We need the bottom sheet of the supply cubicle, where the incoming 1,250 A cables rise as single cores. With x from the cubicle's left side and y from its face, the frame is 800 wide and 580 deep.

The sheet lies on two sills, which offer a seat from y 0 to 50 and from 530 to 580, and is welded there. The corner posts fill x 0 to 40 and 760 to 800, but at the foot they are notched back to x 28 and 772 beside the anchors. Floor anchors stand at x 50 and 750, y 40 and 540, and a socket needs a way 32 mm wide down to each.

The cables need 350 x 130 mm, centred at x 400, y 445. An aluminium gland plate, 380 x 160 mm, covers that area; it is drilled on site and held by 4.2 mm tapping screws at x 217.5 and 582.5, y 445. The cables hang on a rail above, not on the floor. Yearly need: 200.

Current heats steel that closes a ring round a single core. All phases therefore rise through one opening of 350 x 130 mm, with no steel between them, and only the aluminium plate is drilled core by core. That plate laps the edge by 15 mm all round.

Since the cables hang elsewhere, the floor carries little, and flat 1.52 mm steel will do. It is laser-cut, with no folds, then welded to the sills and coated with the frame.

The sheet measures 718 x 540 mm. It lies 30 mm deep on each sill, which gives room for the welds, and clears the posts by 1 mm at each side. The four corners are cut away round the anchors: the cut-outs are 34 mm wide about each axis, so the 32 mm way for the socket stays free. Two 3.3 mm pilot holes take the gland plate's screws.

The part in OpenSCAD (millimetres):

```openscad
// Incomer floor.

$fn = 96;

WIDTH = 800;
DEPTH = 580;
MIDDLE = WIDTH / 2;
PANEL_T = 1.52;
SMALL_PILOT = 3.3;
POST_W = 40;
POST_D = 50;
SILL_H = 40;
ANCHORS = [for (x = [50, WIDTH - 50], y = [40, DEPTH - 40]) [x, y]]; // 700 x 500
ANCHOR_ROOM = 32;
SUPPLY_OPENING = [MIDDLE, 445, 350, 130]; // x, y, width, depth
GLAND_LAP = 15;

function gland_screws(opening) =
    [for (side = [-1, 1]) [opening[0] + side * (opening[2] + GLAND_LAP) / 2, opening[1]]];

module rounded_rectangle(w, h, r) {
    offset(r = r)
        square([w - 2 * r, h - 2 * r], center = true);
}

module make_floor(opening) {
    translate([0, 0, SILL_H])
        linear_extrude(PANEL_T)
            difference() {
                translate([POST_W + 1, 20])
                    square([WIDTH - 2 * (POST_W + 1), DEPTH - 40]);

                for (point = ANCHORS)
                    translate(point)
                        rounded_rectangle(ANCHOR_ROOM + 2, POST_D, 3);

                translate([opening[0], opening[1]])
                    rounded_rectangle(opening[2], opening[3], 6);

                for (point = gland_screws(opening))
                    translate(point)
                        circle(d = SMALL_PILOT);
            }
}

make_floor(SUPPLY_OPENING);
```
